A slide on a robot gripper is shifted 40 mm sideways by a small air cylinder whose axis isn't in line with the slide. The part asked for links the two.

Datum: on the slide's end edge, level with the cylinder axis and at mid-thickness; x up, y away from the wall.

- Slide: 14 mm thick, with M6 threads 13 mm deep at x ±22, y 0.
- Cylinder: parallel to the slide's travel, at x 0, y 7. It ends in a self-aligning coupler with an M8 stud, which is locked by a nut.
- The stud's tip stops 1.5 mm short of the slide's edge.
- A fixed rail passes on the wall side, its top at y −12.
- Force: 188 N pushing, 141 N pulling.
- Yearly need: four.

The link only has to cross a 7 mm offset, so a small flat plate is enough: 66 × 29 × 10 mm, milled from 6061-T6.

Two 6.6 mm holes take M6 screws into the slide's edge. A 20 mm screw leaves 10 mm in the slide's thread. Between them, at y 7, is a through thread for the M8 stud, which engages over 8.5 mm. The nut locks it once the slide's position is set. The coupler takes up small errors of line, so this plate needs no dowels.

Treated as a beam on its two screws, 44 mm apart, it sees 188 × 44 / 4 = 2.1 N m. The section beside the M8 thread is 21 × 10 mm, which gives about 6 MPa.

The edge toward the wall stops at y −9, so it runs 3 mm clear of the rail.

The model, in CadQuery:

```python
"""Driver."""

import cadquery as cq

CLEAR = {3: 3.4, 4: 4.5, 5: 5.5, 6: 6.6, 8: 9, 10: 11}
EDGE = 0.8  # chamfer round every plate
CAR_H = 13
SLIDE_T = 14
SHIFT_OUT = 27
DRIVER_T, DRIVER_H, DRIVER_SCREWS, DRIVER_SPAN = 10, 66, 22, (-9, 20)
DRIVER_HOLES, DRIVER_TAP = [(-DRIVER_SCREWS, 0), (DRIVER_SCREWS, 0)], [(0, SHIFT_OUT - CAR_H - SLIDE_T / 2)]


driver = (
    cq.Workplane("XY")
    .center(0, sum(DRIVER_SPAN) / 2)
    .rect(DRIVER_H, DRIVER_SPAN[1] - DRIVER_SPAN[0])
    .extrude(DRIVER_T)
    .faces("|Z")
    .edges()
    .chamfer(EDGE)
    .faces(">Z")
    .workplane(origin=(0, 0, 0))
    .pushPoints(DRIVER_HOLES)
    .hole(CLEAR[6])
    .pushPoints(DRIVER_TAP)
    .hole(8)
)

result = driver
```
